A wheeled test station of 240 kg stands on a rectangular steel frame. This member runs along the frame's long sides, two at floor level and two higher up.

- Fits between two parallel faces 1,016 mm apart. Each belongs to a 40 mm square tube. The lower pair must finish flush with it above and below, the upper pair in front and behind.
- The lower pair has castor pads beneath and a floor sheet on top. The upper pair carries two cross bearers.
- Worst load: half the station's weight, 1,200 N, spread along one member.
- Both ends are closed off when the frame is joined by heat.
- Indoor use, painted with the frame.
- 80 a year.

The neighbours are 40 mm square tubes, so the same section gives flush faces for pads, floor and bearers. I use S235 tube, 40 x 40 x 3, sawn square to 1,016 mm and welded at both ends. There is nothing to bend or machine on the ends.

Welding seals the tube, and hot air inside would blow through the last bead. One Ø6.6 hole in the middle of one wall vents it.

That hole also sits where bending is greatest. The load gives 1,200 x 1.016 / 8 = 152 N m. With the hole in the stretched wall the section modulus is about 4,100 mm³, so the stress is 37 MPa. Even three times that at the hole's edge stays below the 235 MPa yield. The 3 mm wall is also easy to weld without burning through.

CAD program (build123d, mm):

```python
"""Long rail."""

from build123d import *

HALF_Y = 550
SHEET = 2
TUBE, TUBE_WALL, TUBE_R = 40, 3, 6  # welded frame
IN_Y = HALF_Y - SHEET
RAIL_Y = IN_Y - TUBE / 2
X = Vector(1, 0, 0)
Y = Vector(0, 1, 0)
DOWN = (Align.CENTER, Align.CENTER, Align.MAX)


def facing(point, way, across=None):
    """A place whose z points along way."""
    way = Vector(way)
    return Plane(point, across or (Y if abs(way.X) > 0.9 else X), way).location


def holes(face, spots, diameter, depth):
    """Flat-ended holes into the face, at spots (u, v) on it."""
    with Locations(face), Locations(*spots):
        Cylinder(diameter / 2, depth, align=DOWN, mode=Mode.SUBTRACT)


def front(x, way=1):
    """The face at x that looks toward +x, where u and v are y and z, or toward -x, where they are y and -z."""
    return facing((x, 0, 0), X * way)


def square_tube(length):
    """A sawn length along z, about its middle."""
    with BuildSketch() as section:
        RectangleRounded(TUBE, TUBE, TUBE_R)
        RectangleRounded(TUBE - 2 * TUBE_WALL, TUBE - 2 * TUBE_WALL, TUBE_R - TUBE_WALL, mode=Mode.SUBTRACT)
    extrude(section.sketch, length / 2, both=True)


with BuildPart() as rail:
    square_tube(2 * RAIL_Y - TUBE)
    holes(front(TUBE / 2), [(0, 0)], 6.6, TUBE_WALL)  # vent for welding

result = rail.part
```
